- Job: carries one of a wheeled stand's four castors out from its base frame; two legs per stand are of this kind.
- Datum: the point where the leg's centre line meets that of a frame rail. In plan the leg turns 35 degrees away from the rail's line.
- The rail is 25 mm wide and 40 high; its end is cut at 17.5 degrees to meet the leg.
- A flat steel plate lies on top of rail and leg.
- A vertical castor socket, 16 mm in diameter and 41.5 long, stands 255 mm from the datum. Its top is 0.5 mm below the plate.
- Load: up to 700 N upward on an uneven floor, at a wheel that can trail 24 mm beyond the socket.
- Indoors, painted with the frame.
- 2,000 a year.

The leg is a cantilever: 700 N x 279 mm = 195 N m at the knee. I take S235 box tube of the rail's own section, 25 x 40 x 2 mm, standing on edge. Its section modulus is about 2,450 mm³, so the stress is 80 N/mm² even without help from the plate.

The inner end is sawn at 17.5 degrees, half the turn, so that both mitres match and the weld runs round one plane. The outer end is square and open.

A 16 mm hole goes through both the upper and the lower wall. The socket is then held at two levels, 40 mm apart, and the castor's side loads don't bend a single thin wall. The tube runs 35 mm past the socket's axis, which leaves 27 mm of metal beyond the hole. At 290 mm it is sawn from stock, drilled and welded.

The model, in CadQuery:

```python
"""Long leg."""

from math import radians, tan
import cadquery as cq

SOCKET_D = 16
LEG_W, LEG_H, LEG_WALL, LEG_R = 25, 40, 2, 3
LONG_LEG = 290
LONG_ANGLE = 35
CASTOR_IN = 35


def tube(w, h, wall, r, length, start=0):
    """Steel box section along x from 0, with a mitre at the start."""
    section = cq.Workplane("YZ", origin=(-w, 0, 0))
    outer = section.rect(w, h).extrude(length + w).edges("|X").fillet(r)
    inner = (
        section.rect(w - 2 * wall, h - 2 * wall)
        .extrude(length + w)
        .edges("|X")
        .fillet(r - wall)
    )
    x = w * tan(radians(start))
    waste = (
        cq.Workplane("XY")
        .polyline([(x, w), (-x, -w), (-2 * w, -w), (-2 * w, w)])
        .close()
        .extrude(h, both=True)
    )
    return outer.cut(inner).cut(waste)


length = LONG_LEG
mitre = -LONG_ANGLE / 2

result = (
    tube(LEG_W, LEG_H, LEG_WALL, LEG_R, length, mitre)
    .faces(">Z")
    .workplane(origin=(length - CASTOR_IN, 0, 0))
    .hole(SOCKET_D)
)
```
